A foot pump sits on a shelf whose upright leg is welded under the deck of a lift table's rear beam. Treading the pedal tries to tip the shelf, and the deck is only 6 thick. This part leads the tipping moment forward to the beam's stiff lip. In mm, x runs forward from the leg's front face and z up from the deck's underside.
- The leg's face is flat from z 0 down to z -29, then curves away.
- The lip's rear face is at x 85, and it hangs to z -24. The corner between deck and lip has an inside radius of 7.5.
- The pedal takes 400 N, up to 569 behind the leg's face: 228 Nm, shared by two of these parts.
- It works in a bay with oil and road salt.
- 1000 a year.

Without this part the shelf's leg would bend the 6 mm deck across its thickness. A flat plate on edge, laser cut from 8 mm S355, carries the moment to the lip instead.

It is 85 mm long, to fill the space between leg and lip, and 24 mm high. That reaches the lip's lower edge and stays on the flat 29 mm of the leg. The upper front corner is cut off by 8 mm, so that it passes the bend's 7.5 mm radius and the plate can lie against both deck and lip.

Each of the two takes 114 Nm. If the deck gave no help, 8 x 24² / 6 = 768 mm3 would work at 148 N/mm2. A 4 mm plate would double that to almost 300, too much beside welds that are loaded at every pedal stroke. The plate is coated with the base after welding.

The part in CadQuery (millimetres):

```python
"""Shelf gusset. It leads the pedal's moment from the pump shelf to the rear beam's lip, past the thin deck; one corner clears the beam's bend.
The plate is drawn flat: x is the brief's x, y is the brief's z (up from the deck's underside), and z runs through the thickness from its middle."""

import cadquery as cq

BASE_REAR = -803
BEAM_T = 6
REAR_BEAM_L = 131
BEAM_LIP = 30
KEEL_X = BASE_REAR + REAR_BEAM_L
SHELF_X = -763
GUSSET_T = 8
GUSSET_H = BEAM_LIP - BEAM_T
FORK_RELIEF = 8

result = (
    cq.Workplane("XY", origin=(0, -GUSSET_H, 0))
    .box(KEEL_X - BEAM_T - SHELF_X, GUSSET_H, GUSSET_T, centered=(False, False, True))
    .edges("|Z and >X and >Y")
    .chamfer(FORK_RELIEF)
)
```
